A geared stepper turns the head of a home camera robot through this gear, at half the motor's speed. Measured up from the motor's mounting face, its 5 mm shaft is 10 mm long with two flats 3 mm apart over the last 6; the acetal head gear (52 teeth, module 0.6, 20 degrees, 23.4 mm away) has its teeth from 8.8 to 11.8, a fixed ceiling lies at 12.3, and the gear case has a 17.5 mm opening round the shaft that must be closed against stray wires, edged toward the head gear by the case's floor, from 7.3 to 8.5, and elsewhere by its wall, which ends at 8.5. The motor gives 0.025 N m, but a hand twisting the head can force 0.125 N m back through the teeth; 60,000 are needed a year, for dry indoor use without grease.

Half speed against 52 teeth means 26, which also suits the 23.4 mm centres. I mould it in nylon, because unlike plastics run together more quietly and wear less than acetal on acetal.

The teeth are 3 mm wide and stand 0.3 mm lower than the gear's, so 2.7 mm mesh. A forced 0.125 N m gives 16 N at the 7.8 mm pitch radius, and about 16 / (2.7 x 0.6 x 0.34) = 29 MPa at the tooth root.

A smooth flange, 16.9 mm across and 1.2 mm thick, fills the case's opening with 0.3 to 0.4 mm to spare all round. The head gear passes 0.3 mm above it.

The hub is 7.6 mm across and 7.5 mm long, with a push-fit socket that takes the full length of the flats. A 3 mm pip on top stops 0.3 mm under the ceiling, so the pinion can't climb off its shaft. A recess from below keeps the rim thin, so that it shrinks evenly.

CAD program (CadQuery, mm):

```python
"""Pinion."""

import math
import cadquery as cq

DRAFT = 1
WALL, THIN_WALL = 1.5, 1.2
GAP = 0.1  # seam between two mouldings
END_PLAY = 0.3  # along a wheel or a bearing
DIMPLE = 0.4  # sinks a gate's scar under a face that runs close to another
GRIP = 0.05  # a push fit takes out rattle only: each piece so fitted is also shut in, and keyed if it carries torque
CAN_H = 15
STEP_SHAFT = 5
STEP_FLATS = 3
STEP_SHAFT_L = 10
STEP_FLATS_L = 6
DECK_Z = 34.3
BELLY_Z = 3.9
DECK_T = 2.2
DECK_UNDER, TUB_FLOOR = DECK_Z - DECK_T, BELLY_Z + THIN_WALL
MODULE = 0.6
PINION_TEETH = 26
GEAR_W = 3
GEAR_Z = 28.6
BACKLASH = 0.1
CAN_SEAT = 0.3
PAN_MOTOR_Z = TUB_FLOOR - CAN_SEAT + CAN_H
GEAR_TOP = GEAR_Z + GEAR_W
PINION_TOP = GEAR_TOP - END_PLAY
GUARD_T = 1.2


def tan(degrees):
    return math.tan(math.radians(degrees))


def polar(r, degrees):
    return r * math.cos(math.radians(degrees)), r * math.sin(math.radians(degrees))


def pin(z, way, d, length, draft=DRAFT):
    """Round boss on the axis from z, up (way 1) or down (way -1), d across at z and narrowing by the draft."""
    return cq.Workplane(
        obj=cq.Solid.makeCone(d / 2, d / 2 - length * tan(draft), length, cq.Vector(0, 0, z), cq.Vector(0, 0, way))
    )


def gear_outline(teeth, first):
    """Involute teeth of 20 degrees; first: the angle of one tooth's middle."""
    pitch = MODULE * teeth / 2
    base, tip, root = pitch * math.cos(math.radians(20)), pitch + MODULE, pitch - 1.25 * MODULE

    def involute(r):
        a = math.acos(min(base / r, 1))
        return math.degrees(math.tan(a) - a)

    def half(r):
        return math.degrees((math.pi * MODULE - BACKLASH) / 4 / pitch) + involute(pitch) - involute(r)

    gear = cq.Workplane("XY").moveTo(*polar(root, first - half(root)))
    for k in range(teeth):
        middle = first + k * 360 / teeth
        if k:
            gear = gear.lineTo(*polar(root, middle - half(root)))
        gear = (
            gear.threePointArc(polar(pitch, middle - half(pitch)), polar(tip, middle - half(tip)))
            .lineTo(*polar(tip, middle + half(tip)))
            .threePointArc(polar(pitch, middle + half(pitch)), polar(root, middle + half(root)))
        )
    return gear.close()


def shaft_socket(z, depth):
    """A push fit on the stepper's shaft with its two flats."""
    plane = cq.Workplane("XY", origin=(0, 0, z))
    flats = plane.rect(STEP_SHAFT, STEP_FLATS).extrude(depth)
    return plane.circle((STEP_SHAFT - GRIP) / 2).extrude(depth).intersect(flats)


def make_pinion():
    """The upper face of its teeth on z = 0, which lies 11.5 above the motor's mounting face."""
    foot = PAN_MOTOR_Z + STEP_SHAFT_L - STEP_FLATS_L - PINION_TOP
    pip = DECK_UNDER - PINION_TOP - END_PLAY
    # a smooth flange closes the gear case under it
    flange = (
        cq.Workplane("XY", origin=(0, 0, -GEAR_W - GUARD_T))
        .circle((MODULE * (PINION_TEETH + 2) + GAP) / 2)
        .extrude(GUARD_T)
    )
    return (
        gear_outline(PINION_TEETH, -90 + 180 / PINION_TEETH)
        .extrude(-GEAR_W)
        .union(flange)
        .cut(pin(-GEAR_W - GUARD_T, 1, MODULE * (PINION_TEETH - 2.5) - 2 * THIN_WALL, GEAR_W + GUARD_T - WALL))
        .union(pin(0, -1, STEP_SHAFT + 2.6, -foot))
        .union(cq.Workplane("XY").circle(STEP_FLATS / 2).extrude(pip))  # a pip under the deck keeps it on its shaft
        .cut(pin(pip, -1, 2, DIMPLE, 30))
        .cut(shaft_socket(foot, STEP_FLATS_L + 0.2))
    )


result = make_pinion()
```
